The last joint of a robot arm turns endlessly, and a small slip ring carries its wires: the case turns with the joint, and this part must keep the spindle still against nothing more than the ring's own light drag. The spindle is 4 mm across with two flats 3 mm apart, which run from 0.2 mm below the top face of a fixed bridge to 1.7 mm above it, where the wires come out; the bridge has an M2.5 thread 18 mm from the spindle's axis, in line with the flats. The spindle may wobble slightly and must not be forced sideways. We build 3,000 arms a year.

Only rotation has to be stopped, so a flat fork is enough. Its slot is 3.3 mm wide on flats 3 mm apart. That play lets the spindle wobble without loading the ring's small bearings, and the slot's open end leaves it free lengthwise too.

A sheet of 1 mm lies on the bridge and sits wholly within the height of the flats, 0.7 mm below the spindle's end, clear of the wires.

The strip is 7 mm wide, which leaves a 1.85 mm prong on each side of the slot. A 2.9 mm hole takes the single M2.5 screw, 18 mm away.

The outline is flat, and 3,000 a year doesn't call for a die, so it is cut by laser from stainless 304. Tumbling rounds the edges near the wires.

The part in build123d (millimetres):

```python
"""Slip ring stay."""

from build123d import *

CLEARANCE = {2.5: 2.9, 3: 3.4, 4: 4.5, 5: 5.5, 6: 6.6, 8: 9.0}
GUIDE_SCREW = (-18, 0)
SLIP_SPINDLE = 4.0
SLIP_FLATS = 3.0
STAY, STAY_WIDTH = 1.0, 7.0

with BuildPart() as stay:
    with BuildSketch():
        with Locations((GUIDE_SCREW[0] / 2, 0)):
            SlotCenterToCenter(-GUIDE_SCREW[0], STAY_WIDTH)
        with Locations((1.5, 0)):  # the fork takes the spindle's flats
            Rectangle(2 * SLIP_SPINDLE, SLIP_FLATS + 0.3, mode=Mode.SUBTRACT)
    extrude(amount=STAY)
    with Locations(GUIDE_SCREW):
        Hole(CLEARANCE[2.5] / 2)

result = stay.part
```
